- Two bearers carry a surface grinder on the shop floor. Both lie across the machine, under its flat cast-iron sole, centred 115 and 1,195 mm from the sole's edge at the loading end. One drawing serves both; 120 a year.
- Measured from the machine's centre plane, the sole reaches 258 mm forward over the first bearer and 305 mm over the second. It reaches 305 mm back over both.
- The sole must stand 90 mm above the floor: a motor brace beside the base is cut to that height.
- Load: 3,175 kg of machine, 220 litres of coolant and 200 kg of work, together 35 kN. The machine is 2.17 m high and must not tip when it is pushed.
- A motor juts out to 491 mm in front, a cabinet to 572 mm behind. The plot is 1,200 mm deep.
- The floor is wet with coolant and oil.

The sole has to stand 90 mm up on a wet floor, under a tall machine on a narrow base. A painted oak beam, sawn to length from planed timber and drilled for two bolts, does that without tooling.

The section is 90 x 90 mm. Being square, it gives the right height whichever of its four faces is drilled as the underside. Even if one skid took the whole 35 kN, the pressure under the sole would be 35,000 / (84 x 563) = 0.7 MPa, which oak bears easily across the grain.

The skid is 1,040 mm long, against 610 mm of base, to widen the stance. Length alone does not do that: a base that lay loose on it would tip over the edge of its own sole, 258 mm in front of the centre plane or 305 behind, while the skid stayed on the floor. So two M12 x 90 bolts of class 8.8 hold each skid to the sole, 100 mm either side of the centre plane. Their heads and round washers, 50 mm across and 5 thick, sit in recesses 20 mm deep in the underside, clear of the floor. The sole is 32 mm thick with coolant above it, so the base's designer is asked for four blind M12 holes, 20 mm deep; the bolts reach 15 mm into them. They go in from below, so the skids are bolted on while the bare base lies on its side, never under a hanging machine. On the point of tipping, a bolt pulls with at most 17,500 x 237 / 358 = 12 kN, which it holds easily. Its washer spreads that to 12,000 / 1,810 = 7 MPa, which oak just bears across the grain; a plain 24 mm washer would sink in. The skid ends 495 mm in front of the centre plane, so a wall meets timber before it meets the motor at 491. Behind, it ends at 545 mm, 240 past the sole. Half the weight stands on that end on the point of tipping: 17,500 x 240 / (90³ / 6) = 35 MPa, well under the roughly 90 MPa at which oak breaks. A recess weakens the skid, but the bending is less there, and the stress no higher: 12,000 x 200 / 69,000 = 35 MPa.

The long edges are rounded by 3 mm, so that they splinter less and hold their paint.

CAD program (OpenSCAD, mm):

```openscad
// Skid.

$fn = 96;

SKID = 90;
SKID_FRONT = -495;
SKID_BACK = 545;
BOLT_YS = [-100, 100];  // from the machine's centre plane
BOLT_HOLE = 14;  // clears M12
RECESS = [55, 20];  // for a bolt's head and washer, in the underside: diameter and depth

module rect(u0, u1, v0, v1, r) {
    translate([u0 + r, v0 + r])
        offset(r)
            square([u1 - u0 - 2 * r, v1 - v0 - 2 * r]);
}

difference() {
    translate([0, SKID_BACK, 0])
        rotate([90, 0, 0])
            linear_extrude(SKID_BACK - SKID_FRONT)
                rect(-SKID / 2, SKID / 2, 0, SKID, 3);
    // Bolts up into the sole
    for (y = BOLT_YS)
        translate([0, y, -1]) {
            cylinder(d = BOLT_HOLE, h = SKID + 2);
            cylinder(d = RECESS[0], h = RECESS[1] + 1);
        }
}
```
